A gantry turns on a geared ring. Between the motor's pinion and that ring runs an idler gear, and this part is its fixed axle, hanging from a drive plate.

Heights are measured down from the plate's top face.
- Plate: 10 mm thick, bore 32 mm, open from above before assembly. Once it is fitted, 15 mm stays free above it, within 30 mm of the bore's centre.
- Bearing: 25 x 52 x 15 mm, from 18 to 33 mm down; its inner ring is 33.6 mm across outside.
- A 32 mm washer, 5 mm thick, holds the bearing from below with a countersunk M8 x 20 screw.
- Both gear meshes push the same way: 3.9 kN across the axle, in either direction.
- The joint must last the machine's life, since it can be reached only with the gantry lifted.
- 200 a year.

The axle carries 3.9 kN on a bearing that hangs below its plate, and nobody can retighten it later. So I press it in rather than screw it. The seat is 32.06 mm for the 32 mm bore, and a 38 mm collar, 5 mm thick, lands on the plate's top face and sets the height.

C45 bar, turned in one chucking, keeps seat and journal concentric. The load acts 15.5 mm below the plate: 3,900 x 15.5 / 3,220 mm³ = 19 MPa, so no heat treatment is needed.

The 25 mm journal ends at a 31 mm shoulder, which touches only the bearing's inner ring. Its free end stops 0.3 mm short of the bearing's face, so the washer clamps the ring and not the stud. The M8 thread is 17 mm deep, for the 14.7 mm of screw that enters it.

The model, in build123d:

```python
"""Idler stud, as fitted: z runs upward, and the plate's top face, from which the brief measures down, is at z = 56."""

from dataclasses import dataclass
from build123d import *

DOWN = (0, 0, -1)
CUT = Mode.SUBTRACT
PITCH = {3: 0.5, 4: 0.7, 5: 0.8, 6: 1, 8: 1.25, 10: 1.5, 12: 1.75, 16: 2, 20: 2.5}
SUNK = "ISO10642"


@dataclass
class Screws:
    """A set of like screws. Each place lies under a head, or in the flat face of a countersunk one, with z along the way the screw comes out."""

    kind: str
    d: int
    length: int
    places: list

    @property
    def name(self):
        return f"{self.kind} M{self.d}x{self.length}"


def facing(point, way, along=None):
    return Location(Plane(origin=point, z_dir=way, x_dir=along or ((0, 1, 0) if abs(way[0]) > 0.9 else Vector(0, 1, 0).cross(Vector(way)) if abs(way[1]) < 0.9 else (1, 0, 0))))


def spots(way, points):
    return [facing(p, way) for p in points]


FLOOR = Location()
GEAR_Z = 18
DRIVE_PLATE_Z = (46, 56)
END_WASHER_T = 5
END_SCREW = Screws(SUNK, 8, 20, spots(DOWN, [(0, 0, 0)]))


def outline(*points):
    """A closed outline through corners (u, v) or (u, v, radius)."""
    with BuildSketch() as sketch:
        Polygon(*[p[:2] for p in points], align=None)
        for u, v, *radius in points:
            if radius:
                fillet(sketch.vertices().sort_by_distance((u, v, 0))[0], radius[0])
    return sketch.sketch


def rod(d, z0, z1, places=(FLOOR,), mode=Mode.ADD):
    """A cylinder from z0 to z1 along the z of each place."""
    with Locations(*[p * Pos(0, 0, (z0 + z1) / 2) for p in places]):
        Cylinder(d / 2, abs(z1 - z0), mode=mode)


def turned(*points, at=FLOOR, mode=Mode.ADD):
    """A body of revolution about the z of its place, through corners (radius, z)."""
    revolve(at * Plane.XZ.location * outline(*points), Axis(at), mode=mode)


def tapped(screws, through=0):
    """Threads for the screws: through a wall that ends so far under the heads, or blind."""
    pitch = PITCH[screws.d]
    rod(screws.d, -(through or screws.length + 2 * pitch), 0, screws.places, CUT)
    if not through:
        rod(round(screws.d - pitch + 0.01, 1), -screws.length - 4 * pitch, 0, screws.places, CUT)


def moved(frame, screws):
    return Screws(screws.kind, screws.d, screws.length, [frame * p for p in screws.places])


IDLER_BEARING_Z, STUD_SEAT_D = GEAR_Z + END_WASHER_T, 32.06

low, top = IDLER_BEARING_Z, DRIVE_PLATE_Z[1]
with BuildPart() as stud:
    turned((0, low + 0.3), (12, low + 0.3), (12.5, low + 0.8), (12.5, low + 15), (15.5, low + 15), (STUD_SEAT_D / 2, low + 15.5), (STUD_SEAT_D / 2, top), (19, top), (19, top + 5), (0, top + 5))
    tapped(moved(Pos(0, 0, GEAR_Z), END_SCREW))

result = stud.part
```
